- Returns a small swinging catch to its middle from either side, so that the catch finds the right lane of a cam. 140,000 a year.
- Datum: the pivot axis and the face under the catch; "along" runs out from the axis on the middle line.
- The catch's hub is 4.7 diameter at most. Free height round it: 2.0 to 8.4.
- Posts to bear on, in pairs on both sides of the middle line. On the catch: 2 diameter, 5 along, 4.3 to each side. On the fixed tray: 3 diameter, 4.8 to each side, 15 along on one side and 20 on the other.
- On the first side the posts end at 3.6; on the other they reach 8.6.
- The catch swings 11 degrees one way from the middle and 35 the other.
- Force at the catch's peg, 18.5 from the axis: at least 0.4 N as soon as it leaves the middle, at most 3 N at the end.

To centre from both sides with one spring, I let both legs press outward, each on a post of the catch and a post of the tray. In the middle all four posts touch. Whichever way the catch turns, it carries one leg along while the tray holds the other, so the return force starts at its preload and there is no slack zone.

It is coiled from 0.8 mm stainless spring wire at 5.8 mean diameter, which leaves 5.0 inside for the hub. The 5.5 turns at a pitch of 0.9 stand 5.8 high in the 6.4 space, and bring the legs out at two levels, the lower one within reach of the short posts. The legs are 16.5 and 21.5 long, 1.5 past the tray's posts.

The rate is about 36 Nmm per radian. A preload of 18 degrees gives 11 Nmm, or 0.6 N at the peg; 35 degrees further it is 1.8 N, at about 660 MPa.

The part in FreeCAD (millimetres):

```python
"""Catch spring, drawn as fitted, with the catch 12 degrees from its middle toward the longer swing.

Coil it with 30 degrees less wound than drawn: 18 for the preload in the middle, and these 12.
The origin is on the pivot axis, 2.65 above the face under the catch; the middle line runs out at 215 degrees from +X.
"""

import math

import FreeCAD as App
import Part
from FreeCAD import Vector

CATCH_MIDDLE = 12
LEGS_ANGLE = 35
CATCH_SPRING = dict(wire=0.8, radius=2.9, pitch=0.9, start=LEGS_ANGLE - CATCH_MIDDLE - 90, wound=5 * 360 + 180 + CATCH_MIDDLE, legs=(16.5, 21.5))


def rise(pitch, wound, **_):
    return pitch * wound / 360


def spring_path(radius, pitch, start, wound, legs, **_):
    coil = Part.makeHelix(pitch, rise(pitch, wound), radius)
    coil.rotate(Vector(0, 0, 0), Vector(0, 0, 1), start)
    ways = [Vector(-math.sin(a), math.cos(a), 0) for a in (math.radians(start), math.radians(start + wound))]
    return coil, ways[0] * -legs[0], ways[1] * legs[1]


sizes = CATCH_SPRING

coil, first, last = spring_path(**sizes)
edge = coil.Edges[0]
begin = edge.FirstParameter
profile = Part.Wire([Part.makeCircle(sizes["wire"] / 2, edge.valueAt(begin), edge.tangentAt(begin))])
spring = Part.Wire(coil.Edges).makePipeShell([profile], True, True)

ends = sorted(
    (face for face in spring.Faces if isinstance(face.Surface, Part.Plane)),
    key=lambda face: face.CenterOfMass.z,
)
for end, way in zip(ends, (first, last)):
    spring = spring.fuse(end.extrude(way))

result = spring
Part.show(result)
```
